Carries two belt pulleys in the travel drive of a quilting machine. Distances run along the axis from the inner face of the front bearing.

- Bearings: two 6003 (17 x 35 x 10), inner faces at 0 and 104 mm, one facing each way.
- Pulleys: bore 20 with 6 mm keys, belt centres at 24 and 72 mm. With hubs they fill 9 to 51 and 57 to 99 mm.
- A clamp coupling with a 17 mm bore reaches from 126 to 148 mm.
- Peak torque 34 N m, reversing; the belt at 24 mm pulls across the shaft with up to 1,500 N, and the one at 72 mm, at right angles to it, with about 500 N.
- The same shaft serves a second place, where the rear pulley has a clamp hub and there is no coupling.
- 400 a year, in a closed pedestal.

Bearings and coupling want 17 mm, the pulleys 20 mm. So the shaft is 20 mm between two shoulders 104 mm apart, with 17 mm ends. The pulleys slide on over either end, and the shoulders locate the bearings.

The worst bending is under the front belt: 1,500 × 29 × 85 / 114 = 32 N m. Across the keyway, taken as a 16.5 mm round, that is about 75 MPa, with 39 MPa of torsion. The rear belt adds little there, and C45 carries it all.

It is turned from ground bar. The bearing seats are ground to 17.01 mm in one holding, so they run true to each other; the tail is 16.98 mm, so the coupling slips on. The tail ends at 144 mm, which puts 18 mm inside the clamp.

Two round-ended keyways, 25 mm long and 3.5 mm deep, serve the pulleys. In the second place the rear one stays empty under the clamp hub, which is cheaper than keeping two kinds of shaft.

CAD program (FreeCAD, mm):

```python
"""Pulley shaft, along Z. Its tail ends at z = 0; the inner face of the front bearing, the brief's zero, is at z = -144."""

import FreeCAD as App
import Part
from FreeCAD import Vector

X = Vector(1, 0, 0)
Z = Vector(0, 0, 1)
LEAD_IN = 0.5
SLIP = 0.02
SEAT = 0.01
SHAFT_D = 20
KEY_W = 6
KEY_L = 25
KEY_DEPTH = 3.5
KEY_OFFSET = 8
X_BELT_Y = -120
LINK_BELT_Y = -72
X_SHOULDERS, X_JOURNAL, X_BEARING, X_TAIL = (-144, -40), 17, (35, 10), 40  # bearings 6003


def turned(points):
    """Revolves a profile of (diameter, z) about Z."""
    corners = [Vector(d / 2, 0, z) for d, z in points]
    face = Part.Face(Part.makePolygon(corners + corners[:1]))
    return face.revolve(Vector(0, 0, 0), Z, 360)


def stepped(start, *steps):
    """Profile of a shaft from its steps (diameter, end), with a lead-in at both ends."""
    points, z = [], start
    for d, end in steps:
        points, z = points + [(d, z), (d, end)], end
    first, last = steps[0][0], steps[-1][0]
    return [(0, start), (first - 2 * LEAD_IN, start), (first, start + LEAD_IN), *points[1:-1], (last, z - LEAD_IN), (last - 2 * LEAD_IN, z), (0, z)]


def pulley_shaft_profile():
    front, rear = X_SHOULDERS
    return stepped(front - X_BEARING[1], (X_JOURNAL + SEAT, front), (SHAFT_D, rear), (X_JOURNAL + SEAT, rear + X_BEARING[1]), (X_JOURNAL - SLIP, rear + X_TAIL))


PULLEY_SHAFT_KEYS = (X_BELT_Y + KEY_OFFSET, LINK_BELT_Y + KEY_OFFSET)


def keyway(place):
    """Round-ended key seat centred at z = place, open past the surface of the shaft."""
    x, r = SHAFT_D / 2 - KEY_DEPTH, KEY_W / 2
    low, high = place - KEY_L / 2 + r, place + KEY_L / 2 - r
    a, b = Vector(x, -r, low), Vector(x, r, low)
    c, d = Vector(x, r, high), Vector(x, -r, high)
    outline = Part.Wire([
        Part.Arc(a, Vector(x, 0, low - r), b).toShape(),
        Part.LineSegment(b, c).toShape(),
        Part.Arc(c, Vector(x, 0, high + r), d).toShape(),
        Part.LineSegment(d, a).toShape(),
    ])
    return Part.Face(outline).extrude(X * (KEY_DEPTH + 1))


shaft = turned(pulley_shaft_profile())
for place in PULLEY_SHAFT_KEYS:
    shaft = shaft.cut(keyway(place))

result = shaft
Part.show(result)
```
